- Left-hand crank of a clamp drive: it turns a pin that pulls a rod.
- Datum: the shaft's axis and the outer face of a bush flange, 110 mm in diameter and 4 mm thick, which lies on a side plate. The crank runs beside this with 0.2 mm of play.
- Shaft seat 75.09 mm, with two keys 20 x 12 x 45 mm at right angles to the pin's direction. The shaft ends 47.8 mm from the datum and carries a retaining cap 94 x 6 mm, which must not stand out.
- Rod: its inner face is 55 mm from the datum.
- Pin: 50.07 mm where it is pressed in, over 50 mm of length, 80 mm from the axis.
- Load: 67.5 kN on the pin, 1575 N·m on the shaft.
- Must be lifted on and pulled off.
- 60 a year.

A full disc is simpler to turn than an arm and leaves steel all round the pin: 260 mm in diameter and 50 mm thick, in C45. Outside the pin's bore 25 mm remains.

Toward the bush, a boss of 104 mm diameter stands out 3.8 mm, so only this small face can rub on the flange. The total of 53.8 mm leaves 1 mm to the rod.

The bore is 75 mm, a shrink fit of 0.09 mm on the shaft. The two keyways are a second path: 1575 N·m is 21 kN a key, about 190 MPa on its straight flank if the shrink fit held nothing. A recess 95 mm wide and 6 mm deep sinks the cap.

The disc weighs about 18 kg, so two 24 mm holes take a sling. Plain holes would give a puller no hold: only 8 mm is free between the disc and the side plate, too little for a nut or a stout claw. The cold shrink fit presses with some 115 MPa and holds roughly 150 kN at a friction of 0.15. Both holes are therefore tapped M27 right through; 24 mm is that thread's core hole. Each of the puller's two screws then pulls 75 kN, about 163 MPa on its 459 mm², which grade 8.8 bears easily. The sling is a wire one, as the threads would fray a woven one. The pin's bore is cut after turning, square to the same face.

CAD program (CadQuery, mm):

```python
"""Crank disc. z runs along the shaft's axis toward the rod, from the boss's face, which lies 0.2 mm outside the bush flange."""

import cadquery as cq

SIDES = (-1, 1)  # toward -y and +y
KEYS = {75: (20, 12, 7.5, 4.9, 45)}
END_PLAY = 0.2
LEAD_IN, ROOT_R, KEYWAY_R = 1, 0.8, 0.5  # chamfer at a bore's mouth, radii at a shaft's shoulder and in a hub's keyway
PLATE_IN, PLATE_T = 1682, 40
PLATE_OUT = PLATE_IN + PLATE_T
GEAR_W = 50
CRANK_R = 80
CRANK_SEAT_D = 75
CRANK_CAP_D = 94
CRANK_CAP_T = 6
BUSH_FLANGE_D = 110
BUSH_FLANGE_T = 4
CRANK_IN, CRANK_OUT = PLATE_OUT + BUSH_FLANGE_T + END_PLAY, 1780
PIN_D = 50

CRANK_LONG = CRANK_OUT - CRANK_IN
SLING_D, SLING_Y, PULLER_D = 24, 90, 27  # the sling's holes are the core holes of M27 threads for a puller


def crank_hub(disc):
    """The boss that runs on the bush's flange, the keyed bore with its cap's recess, the pin's bore on +x, and two holes for a sling, tapped M27 right through for a puller and drawn at the thread's core."""
    boss, face = BUSH_FLANGE_D - 6, CRANK_LONG - GEAR_W
    root = 2 * ROOT_R
    boss_body = (
        cq.Workplane("XZ")
        .moveTo(0, 0)
        .lineTo(boss / 2, 0)
        .lineTo(boss / 2, face - root)
        .tangentArcPoint((boss / 2 + root, face), relative=False)
        .lineTo(BUSH_FLANGE_D / 2, face)
        .lineTo(BUSH_FLANGE_D / 2, face + 1)
        .lineTo(0, face + 1)
        .close()
        .revolve(360, (0, 0, 0), (0, 1, 0))
    )
    width, _, _, depth, _ = KEYS[CRANK_SEAT_D]
    keyways = (
        cq.Workplane("XY")
        .box(width, CRANK_SEAT_D + 2 * depth, CRANK_LONG, centered=(True, True, False))
        .edges("|Z")
        .fillet(KEYWAY_R)
    )
    return (
        disc.union(boss_body)
        .faces(">Z")
        .workplane(origin=(0, 0, 0))
        .cboreHole(CRANK_SEAT_D, CRANK_CAP_D + 1, CRANK_CAP_T)
        .faces("<Z")
        .edges(cq.selectors.RadiusNthSelector(0))
        .chamfer(LEAD_IN)
        .cut(keyways)
        .faces(">Z")
        .workplane(origin=(0, 0, 0))
        .pushPoints([(CRANK_R, 0)])
        .hole(PIN_D)
        .faces(">Z")
        .edges(cq.selectors.RadiusNthSelector(0))
        .chamfer(LEAD_IN)
        .faces(">Z")
        .workplane(origin=(0, 0, 0))
        .pushPoints([(0, s * SLING_Y) for s in SIDES])
        .cskHole(SLING_D, PULLER_D + 2 * LEAD_IN, 90)
    )


disc = (
    cq.Workplane("XY", origin=(0, 0, CRANK_LONG - GEAR_W))
    .circle(260 / 2)
    .extrude(GEAR_W)
    .edges("%CIRCLE")
    .chamfer(2)
)

result = crank_hub(disc)
```
